Mounts a forward-looking camera in the sloping nose of a robotic mower.
- Datum: the level lens axis, at the front of the cover glass; forward is positive, mm.
- Shell: its surface crosses the axis at +8.5 and leans back by 26°. The opening, seen from the front, is Ø27.4, with a rebate 1.2 deep and about 2.2 wide. The surface data are supplied.
- Cover glass: Ø14 × 1, front face at 0, bonded in.
- Camera: threaded barrel M12 × 0.5, 10.5 long, entering from behind to −3, with a 2 mm lock nut behind the mount. The mount's back face is at −11.
- The camera weighs 24 g. Its aim must survive knocks, and stray light must not reach the lens.
- Rain and sun outside, dry inside. One per mower.

Shell and lens axis meet at an angle, so one piece has to join a sloping rim to a level thread. It is moulded in black PC, which is stiff and needs no paint, and the M12 × 0.5 thread is tapped from behind into a cored hole.

The rim lies in the shell's rebate, 1.3 mm thick with 0.1 mm left for adhesive, and stands at most 0.2 mm proud. From there a dark funnel narrows to the glass, which shades it and keeps it back from twigs.

The glass sits in a pocket 14.2 mm wide and 1.1 mm deep, on a ledge that leaves an 11.5 mm opening for the lens. Bonded there, it closes the bore against water.

Behind it, a boss of Ø18.4 holds the barrel over 8 mm of thread, or 16 turns. With the lock nut tight against its back face, the light camera can't work loose.

The model, in build123d:

```python
"""Camera bezel, in the mower's coordinates: z runs up from the ground, and the nose points to -y.
The brief's datum lies at (0, -223, 214), and its forward is -y."""

import math
from functools import cache
from build123d import *

DRAFT = 1
TAIL_Y, TAIL_Z, TAIL_LEAN = 236, 276, 20


def on_tail(x, z, proud=0):
    return (x, TAIL_Y + proud + (TAIL_Z - z) * math.tan(math.radians(TAIL_LEAN)), z)


CAGE = [
    ((0, -259, 80), (0, -257, 135), (0, -254, 175), (0, -246, 184), (0, -205, 269)),
    ((48, -258, 80), (46, -256, 135), (44, -253, 175), (36, -245, 184), (27, -204, 269)),
    ((97, -253, 80), (93, -252, 135), (88, -248, 175), (65, -239, 188), (52, -197, 269)),
    ((131, -245, 80), (130, -241, 136), (125, -233, 176), (88, -225, 203), (74, -188, 269)),
    ((147, -237, 80), (146, -229, 139), (144, -213, 182), (98, -212, 211), (85, -178, 270)),
    ((151, -234, 80), (150, -225, 140), (148, -208, 184), (105, -198, 215), (91, -170, 271)),
    ((153, -229, 80), (152, -220, 141), (151, -202, 187), (111, -182, 217), (96, -159, 272)),
    ((170, -176, 80), (168, -173, 151), (166, -165, 206), (120, -150, 219), (104, -128, 275)),
    ((182, -91, 80), (180, -96, 166), (178, -101, 218), (132, -75, 224), (114, -59, 283)),
    ((181, 0, 80), (179, -8, 172), (174, -15, 217), (142, 11, 226), (120, 11, 287)),
    ((179, 62, 80), (175, 62, 163), (165, 68, 214), (148, 74, 224), (122, 72, 286)),
    ((176, 108, 80), (172, 108, 168), (155, 112, 210), (148, 116, 222), (122, 116, 283)),
    ((174, 145, 80), (168, 143, 201), (152, 147, 213), (145, 150, 227), (122, 150, 280)),
    ((172, 192, 80), (167, 192, 211), (148, 188, 221), (139, 185, 236), (121, 183, 277)),
    ((169, 242, 80), (165, 238, 193), (145, 226, 210), (136, 220, 229), (118, 210, 276)),
    *[((wide, 281 + bow, 80), on_tail(max(wide - 3, 0), 165, bow - 1), on_tail((wide + high) / 2, 196, bow), on_tail((wide + 2 * high) / 3, 216, bow), on_tail(high, 276, bow))
      for wide, high, bow in ((140, 106, 2), (108, 84, 6), (56, 44, 8), (0, 0, 9))]]  # the tail
BLENDS = ((20, 0.2), (4, 0.25), (11, 0.6))  # rounds at the belt, shoulder edge and shoulder root: length, and most share of a band
RECESS, RECESS_ARCS = ((-101, 125, 63, 270.4, 42), (97, -83, 22, 238, 37)), 9  # parabolas for its upper and lower edge: first and last y, crest, and run for a fall of 1
SLOT_W = 164
SLOT_H = 24
SLOT_Z = 244
SLOT_BACK = -183
CAMERA_D, CAMERA_Z, GLASS_Y, GLASS_D, CAMERA_Y = 27, 214, -223, 14, -212
LENS_CORE = 11.5
LENS_THREAD = 8.5
REBATE, RIM_LAP, BOND = 1.2, 2, 0.1


def rounded(w, l, r, x=0, y=0):
    with BuildSketch() as sketch:
        with Locations((x, y)):
            RectangleRounded(w, l, r) if r else Rectangle(w, l)
    return sketch.sketch


def circles(spots, d):
    with BuildSketch() as sketch:
        with Locations(*spots):
            Circle(d / 2)
    return sketch.sketch


def outline(corners):
    """A polygon of (u, v) or (u, v, radius)."""
    with BuildSketch() as sketch:
        make_face(Wire.make_polygon([c[:2] for c in corners]).edges())
        for c in corners:
            if c[2:] and c[2]:
                fillet(sketch.vertices().sort_by_distance(c[:2])[0], c[2])
    face = sketch.face()
    return face if face.normal_at().Z > 0 else -face


def grown(sketch, by):
    return Face(sketch.face().outer_wire().offset_2d(by))


def prism(sketch, z0, z1, draft=0, plane=Plane.XY):
    """The sketch stands at z0 and runs to z1, narrowing by the draft."""
    solids = []
    for face in sketch.faces():
        face = face if face.normal_at().Z > 0 else -face
        solid = Solid.extrude_taper(face, (0, 0, abs(z1 - z0)), draft) if draft else Solid.extrude(face, (0, 0, abs(z1 - z0)))
        solids.append((solid if z1 > z0 else solid.mirror(Plane.XY)).moved(plane.location * Pos(0, 0, z0)))
    return solids[0] if len(solids) == 1 else Compound(solids)


def pad(sketch, z0, z1, draft=0, plane=Plane.XY, edge=0, mode=Mode.ADD):
    """Extrudes with draft; edge rounds the far end."""
    solid = prism(sketch, z0, z1, draft, plane)
    if edge:
        ends = [s.faces().sort_by(Axis(plane.origin, plane.z_dir))[-1 if z1 > z0 else 0] for s in solid.solids()]
        solid = Compound([s.fillet(edge, end.edges()) for s, end in zip(solid.solids(), ends)])
    add(solid.solids(), mode=mode)


def spun(profile):
    """A profile of (r, z) or (r, z, radius) revolved about Z."""
    return Solid.revolve(Plane.XZ * outline(profile), 360, Axis.Z)


FRONT = Plane.XZ  # sketched in x and z; it looks forward, so depths are -y


@cache
def flanks(inset):
    """The body's sides, lofted through rings of the cage and moved in by inset."""
    half = [[Vector(p) for p in row] for row in CAGE]
    rows = half[::-1] + [[Vector(-p.X, p.Y, p.Z) for p in row] for row in half[1:-1]]
    level = lambda a, b, z: a + (b - a) * ((z - a.Z) / (b.Z - a.Z))
    lines = []
    for before, row, after in zip(rows[-1:] + rows, rows, rows[1:] + rows):
        moved = []
        for j, p in enumerate(row):
            along = (p - before[j]).normalized() + (after[j] - p).normalized()
            below, above = (along.cross(row[i + 1] - row[i]).normalized() for i in (max(j - 1, 0), min(j, len(row) - 2)))
            moved.append(p + (below + above) * (inset / (1 + below.dot(above))))
        line = [level(*moved[:2], 60 - inset)]
        for a, p, b, (blend, share) in zip(moved, moved[1:], moved[2:], BLENDS):
            reach = min(blend, share * (a - p).length, share * (b - p).length)
            start, end = p + (a - p).normalized() * reach, p + (b - p).normalized() * reach
            line += [start, (start + end) / 4 + p / 2, end]
        lines.append(line + [level(*moved[-2:], 305)])
    rings = [Wire([Edge.make_bspline(points, list(range(len(points) + 1)), 3, periodic=True)]) for points in zip(*lines)]
    straights = [Shell.make_loft(rings[k:k + 2], True).face() for k in range(0, len(rings), 3)]
    rounds = [Shell.make_loft(rings[k:k + 3]).face() for k in range(1, len(rings) - 2, 3)]
    return Solid(Shell(straights + rounds + [Face(rings[0]), Face(rings[-1])])).fix()


def recess_outline():
    steps = [k / RECESS_ARCS for k in (0, 0.5, *range(1, RECESS_ARCS + 1))]
    edges = [[(y, z - ((y - crest) / run) ** 2) for y in (first + (last - first) * t for t in steps)] for first, last, crest, z, run in RECESS]
    with BuildSketch() as sketch:
        with BuildLine():
            for edge, next_edge in (edges, edges[::-1]):
                arc = ThreePointArc(*edge[:3])
                for point in edge[3:]:
                    arc = TangentArc(arc @ 1, point, tangent=arc % 1)
                Line(edge[-1], next_edge[0])
        make_face()
        fillet([sketch.vertices().sort_by_distance(edge[k])[0] for edge in edges for k in (0, -1)], 6)
    return sketch.sketch


def slot_outline(less=0):
    return rounded(SLOT_W - 2 * less, SLOT_H - 2 * less, SLOT_H / 2 - 1 - less, y=SLOT_Z)


def camera_outline():
    return circles([(0, CAMERA_Z)], CAMERA_D)


OPENINGS = {"recess": (recess_outline, Plane.YZ, 150, 92), "slot": (slot_outline, FRONT, 232, -SLOT_BACK), "camera": (camera_outline, FRONT, 242, 216)}


def plug(name, less, short=0):
    """A drafted prism through one of the openings, less than its outline all round."""
    sketch, plane, outer, inner = OPENINGS[name]
    return prism(grown(sketch(), -less), outer, inner + short, 0.7, plane)


def lap(name, more, inset):
    """What lies within an opening's outline and outside the skin at that inset."""
    sketch, plane, outer, inner = OPENINGS[name]
    return prism(grown(sketch(), more) if more else sketch(), outer + 2, inner, 0, plane).cut(flanks(inset))


LENS = Plane((0, GLASS_Y, CAMERA_Z), x_dir=(1, 0, 0), z_dir=(0, -1, 0))

back = GLASS_Y - CAMERA_Y
with BuildPart() as bezel:
    add([plug("camera", RIM_LAP, 4), lap("camera", 0, REBATE - BOND)])
    add(flanks(-0.2), mode=Mode.INTERSECT)
    pad(circles([(0, 0)], 18.4), -2, back, DRAFT, LENS)
    funnel = [(0, 20), (10, 20), (9.2, 2), (GLASS_D / 2 + BOND, 0), (GLASS_D / 2 + BOND, -1.1), (LENS_CORE / 2, -1.1),
              (LENS_CORE / 2, back + LENS_THREAD), (6, back + LENS_THREAD), (6, back), (0, back)]
    add(spun(funnel).moved(LENS.location), mode=Mode.SUBTRACT)  # M12 x 0.5 lens mount

result = bezel.part
```
